In a motor breaker a heated bimetal strip bends to signal overload. This bracket carries the strip's root and brings it the motor current from a contact.

- The contact's upright face is 8.4 mm wide and rises past the bracket. Seen from the strip, it reaches 5.9 mm to the left of the pole's middle plane and 2.5 mm to the right.
- The strip stands on edge to that face, in the pole's middle plane. It is 0.6 mm thick and 6 mm wide, from 6.5 to 12.5 mm off the face.
- An insulating plate lies below. The strip starts 0.2 mm above it and must be free to bend from 2.8 mm upwards.
- A live heating coil begins 3.8 mm above the plate and must not be touched.
- The strip's tip pushes sideways with up to 1.9 N (estimate), 21.9 mm above the plate. The root should hardly yield.
- Current is 4 A. Little of the strip's heat should escape to the contact.
- Three per breaker, 1,500,000 a year.

The two faces to be joined stand at right angles, so the bracket is an L seen from above, bent from a strip 1 mm thick and 2.8 mm high. That height ends exactly where the strip must become free, and leaves about 1 mm to the heating coil.

Mild steel conducts heat about a sixth as well as copper, so more stays in the strip. At 4 A the steel itself makes only about 0.01 W: 15 mm of it at 2.8 mm² is 0.8 mΩ. It is left bare for welding.

The long leg runs along one face of the bimetal and ends level with its far edge, which gives an overlap of 6 x 2.6 mm for the weld. The short leg starts 2.5 mm to the left of the pole's middle plane, 3.4 mm inside the edge of the contact's upright. With an inner bend radius of 1 mm, 1.8 mm of it lies flat there for brazing.

A push of 1.9 N, 20.5 mm above the leg's middle, twists the 6.5 mm between contact and strip by about 0.0044 rad. That is 0.09 mm at the tip.

The part in build123d (millimetres):

```python
"""Bimetal support, drawn where it sits in the breaker: the pole's middle plane is x = 0,
the contact's face y = -12 and the top of the insulating plate z = 19.6."""

from build123d import *

contact_z = 17.2
contact_t = 1
riser_y = 11
riser_w = 5
plate_z = (contact_z + contact_t, 19.6)
bimetal_y = -21.5
bimetal_w = 6
bimetal_t = 0.6
bimetal_root = 22.4
support_t = 1
ADD = Mode.ADD
TOP = Plane.XY


def rise(sketch, w, mode=ADD, taper=0, on=TOP):
    """Extrudes a sketch from w[0] to w[1] along the plane's normal; it narrows by taper on the way."""
    solid = extrude(sketch, abs(w[1] - w[0]), dir=(0, 0, 1), taper=taper, mode=Mode.PRIVATE)
    add(on.offset(w[0]) * (solid if w[1] > w[0] else solid.mirror(TOP)), mode=mode)


def bent(path, t, w, on):
    """Strip of thickness t along the middle line path, with an inner bend radius of t."""
    with BuildSketch() as sketch:
        with BuildLine():
            FilletPolyline(*path, radius=1.5 * t)
        trace(line_width=t)
    rise(sketch.sketch, w, ADD, 0, on)


support_path = [(-riser_w / 2, -riser_y - contact_t - support_t / 2), ((bimetal_t + support_t) / 2, -riser_y - contact_t - support_t / 2),
                ((bimetal_t + support_t) / 2, bimetal_y - bimetal_w / 2)]

with BuildPart() as support:
    bent(support_path, support_t, (plate_z[1], bimetal_root), TOP)

result = support.part
```
